Where a motor shaft leaves a pool robot's dry housing, this part holds the motor, keeps out water at 3 m depth and leads up to 12 W of heat from the motor's face to the water. The datum is that face. The motor has a case 42 mm across, which the spigot goes round, a pilot 22 mm across and 1.5 mm high, four M3 holes on a 28 mm circle and an 8 mm shaft; what the shaft drives begins 15 mm out. The motor's screws go in from the wet side, through holes that lead to the dry side: they are self-sealing pan head screws, M3 × 8, with an O-ring under the head. Two rotary lip seals, 8 × 16 × 5 mm, run on the shaft with grease between them. The housing's collar lies in the datum plane: bore 47 mm, a rebate 52.2 mm across and 1.5 mm deep for a 46 × 2 mm O-ring, and four screw holes for 3.5 mm screws on a 65 mm circle, at 45° to the motor's. There are four per robot, 80,000 a year.

Heat decides the material. Through a 4 mm land of about 580 mm² on the motor's face, 12 W needs a drop of 5 K in stainless steel; a plastic at 0.3 W/mK would need over 200 K. Grade 316 also stands chlorinated water.

Turning it all from bar would waste most of a 73 mm blank. It is therefore investment cast near to shape, and only the faces that seal or locate are turned.

A 2.6 mm plate closes the rebate and squeezes the O-ring by a quarter. Lugs, 4 mm thick under the screw heads, take the collar's screws. A 46.7 mm spigot, 3 mm long, centres the carrier in the 47 mm bore.

The boss is 14 mm high, 1 mm short of the driven part. It is bored 16 mm from both sides, one seal in each, with a 2.2 mm web between that stops both seals and leaves room for grease. A 22.05 mm recess takes the motor's pilot, so the seals run true to the shaft.

The model, in FreeCAD:

```python
"""Seal carrier. Screwed to a motor's face; it holds a lip seal from each side, with grease between, and closes the collar on an O-ring. Every face that seals or locates is turned.
Being metal, it leads the motor's heat into the water. z = 0 is the motor's face."""

import FreeCAD as App
import Part
from FreeCAD import Vector

MOTOR_PCD = 28
MOTOR_PILOT = 22
COLLAR_D = 56
CARRIER_PCD = 65
CARRIER_T = 4
SPIGOT_D, SPIGOT_BORE, SPIGOT_L, CARRIER_WEB, CARRIER_BOSS, CARRIER_LAND, CARRIER_PLATE, CARRIER_HOLES = 46.7, 42.8, 3, 11.2, 20.4, 35, 2.6, (3.2, 3.9)
SEAL_D = 16
SEAL_W = 5
SEAL_Z = (1.8, 9)

Z = Vector(0, 0, 1)


def turned(points):
    """A half section of (radius, z) points, revolved about the z axis."""
    wire = Part.makePolygon([Vector(r, 0, z) for r, z in [*points, points[0]]])
    return Part.Face(wire).revolve(Vector(0, 0, 0), Z, 360)


def polar(shape, start):
    """Four copies of a shape about the z axis, the first turned by start degrees."""
    return [shape.rotated(Vector(0, 0, 0), Z, start + 90 * i) for i in range(4)]


def slot(x, length, width):
    """The face of a slot along x, centred at (x, 0)."""
    r = width / 2
    x0, x1 = x - length / 2 + r, x + length / 2 - r
    return Part.Face(Part.Wire([
        Part.LineSegment(Vector(x0, -r, 0), Vector(x1, -r, 0)).toShape(),
        Part.Arc(Vector(x1, -r, 0), Vector(x1 + r, 0, 0), Vector(x1, r, 0)).toShape(),
        Part.LineSegment(Vector(x1, r, 0), Vector(x0, r, 0)).toShape(),
        Part.Arc(Vector(x0, r, 0), Vector(x0 - r, 0, 0), Vector(x0, -r, 0)).toShape(),
    ]))


def carrier_bore():
    """The turned half section from the motor's face to the outer seal's mouth, (radius, z)."""
    pilot_r, seat, web, top = MOTOR_PILOT / 2 + 0.025, SEAL_D / 2, SEAL_Z[0] + SEAL_W, SEAL_Z[1] + SEAL_W
    return [(pilot_r + 0.3, 0), (pilot_r, 0.3), (pilot_r, 1.6), (seat + 0.4, 1.6), (seat, 2.2), (seat, web), (CARRIER_WEB / 2, web), (CARRIER_WEB / 2, SEAL_Z[1]), (seat, SEAL_Z[1]), (seat, top - 0.6), (seat + 0.4, top)]


def carrier_blank():
    """The carrier without its bore and holes."""
    # the plate's seam is turned into a lug, so that it leaves no edge on the rim
    plate = Part.makeCylinder(COLLAR_D / 2 + 0.5, CARRIER_PLATE).rotated(Vector(0, 0, 0), Z, 45)
    lugs = polar(slot(CARRIER_PCD / 2 - 3, 14, 8.4).extrude(Vector(0, 0, CARRIER_PLATE)), 45)
    pads = polar(Part.makeCylinder(3.7, CARRIER_T, Vector(CARRIER_PCD / 2, 0, 0)), 45)
    boss, top = CARRIER_BOSS / 2, SEAL_Z[1] + SEAL_W
    core = turned([(0, 0), (SPIGOT_BORE / 2, 0), (SPIGOT_BORE / 2, -SPIGOT_L), (SPIGOT_D / 2 - 0.5, -SPIGOT_L), (SPIGOT_D / 2, 0.5 - SPIGOT_L), (SPIGOT_D / 2, 1), (CARRIER_LAND / 2, 1),
                   (CARRIER_LAND / 2, CARRIER_T), (boss, CARRIER_T), (boss, top), (0, top)])
    return plate.multiFuse([*lugs, *pads, core]).removeSplitter()


carrier = carrier_blank()
carrier = carrier.cut(turned([(0, 0), *carrier_bore(), (0, carrier_bore()[-1][1])]))
for d, circle, start in zip(CARRIER_HOLES, (MOTOR_PCD, CARRIER_PCD), (0, 45)):
    hole = Part.makeCylinder(d / 2, CARRIER_T + 2, Vector(circle / 2, 0, -1))
    carrier = carrier.cut(polar(hole, start))

result = carrier.removeSplitter()
Part.show(result)
```
